Between a lamp of 365 to 436 nm and a 100 mm wafer, this plate blocks all but 0.1% of the light except at 0.8 mm squares at 4.75 mm pitch: three-by-three blocks of five columns by four rows at 28.5 mm centres, plus three-by-four blocks at x = ±54.625 mm from its centre; the wafer's alignment crosses (160 µm, with 40 µm arms) lie at x = ±42.75 mm. Its nest is 127.1 mm square and 2.5 mm deep, with pins 5 mm off the corners; it must show its rotation, seal contact vacuum, take 20 N at its middle, stay flat within 15 µm and hold position within 5 µm at 20 to 23 °C. Finishing clips, 8 mm in radius, hide 6 mm of both edges at near left, 4 mm at far left and near right; we need 2,000 a year, in many layouts.

Vacuum rules out real holes, so the openings are gaps in an opaque film on unbroken glass. Soda-lime expands 9 ppm/K, which is 1.3 µm at the wafer's rim over 3 K, so dearer quartz isn't needed. The 2.3 mm grade bends less than the 1.5 mm one under its own weight and the film's stress, and 20 N gives about 7 MPa.

The glass is cut from sheet, ground to 126.6 mm square, then lapped and polished. A 0.3 mm bevel round both faces guards against chips at the pins, and a 2 mm cut at the near right corner shows the rotation.

An outside coater sputters 100 nm of chromium, for an optical density of about 4, and etches the windows through it. The clips leave three corners bare. Each alignment mark is a chromium cross with 20 µm arms between four 0.1 mm clear panes, so 10 µm of the wafer's arm shows on each side.

CAD program (build123d, mm):

```python
"""Plate."""

from math import sqrt
from build123d import *

SIDE = 126.6
THICK = 2.3  # the standard 0.090 inch grade
BEVEL = 0.3  # round both faces, against chipping
CORNER_CUT = 2  # at the near right corner
CHROMIUM_NM = 100  # optical density over 3
FILM = CHROMIUM_NM / 1e6
CLIP_RADIUS = 8
CLIPS = [  # side in x, side in y, reach along both edges
    (-1, -1, 6),  # near left
    (-1, 1, 4),  # far left
    (1, -1, 4),  # near right
]
WINDOW = 0.8  # side
PITCH = 4.75
COLUMNS, ROWS = 5, 4  # in a block
BLOCKS = 3  # each way
BLOCK_PITCH = 6 * PITCH
SIDE_COLUMNS = 3  # in the short block at each end of the middle row
SIDE_BLOCK_X = 11.5 * PITCH
MARK_X = 9 * PITCH  # to each side, over the wafer
MARK_PANE = 0.1
MARK_LINE = 0.02  # width of the cross's arms


def outline(stock=0):
    """Corners of the plate, with stock on its sides."""
    half = SIDE / 2 + stock
    return [(-half, -half), (half - CORNER_CUT, -half), (half, CORNER_CUT - half), (half, half), (-half, half)]


def clip_centres():
    """Each clip stands on a diagonal, just outside its corner."""
    for x, y, reach in CLIPS:
        out = (SIDE - reach + sqrt(2 * CLIP_RADIUS**2 - reach**2)) / 2
        yield x * out, y * out


def pattern():
    """All that is etched clear: the windows and the alignment marks."""
    with BuildSketch() as clear:
        with GridLocations(BLOCK_PITCH, BLOCK_PITCH, BLOCKS, BLOCKS):
            with GridLocations(PITCH, PITCH, COLUMNS, ROWS):
                Rectangle(WINDOW, WINDOW)
        with Locations((-SIDE_BLOCK_X, 0), (SIDE_BLOCK_X, 0)):
            with GridLocations(PITCH, PITCH, SIDE_COLUMNS, ROWS):
                Rectangle(WINDOW, WINDOW)
        with Locations((-MARK_X, 0), (MARK_X, 0)):
            with GridLocations(MARK_PANE + MARK_LINE, MARK_PANE + MARK_LINE, 2, 2):
                Rectangle(MARK_PANE, MARK_PANE)
    return clear.sketch


with BuildPart() as plate:
    # Glass
    with BuildSketch():
        Polygon(*outline(), align=None)
    extrude(amount=THICK)
    chamfer(plate.edges().filter_by(Plane.XY), BEVEL)
    # Film
    with BuildSketch(Plane.XY.offset(THICK)):
        Rectangle(SIDE - 2 * BEVEL, SIDE - 2 * BEVEL)
        with Locations(*clip_centres()):
            Circle(CLIP_RADIUS, mode=Mode.SUBTRACT)
        add(pattern(), mode=Mode.SUBTRACT)
    extrude(amount=FILM)

result = plate.part
```
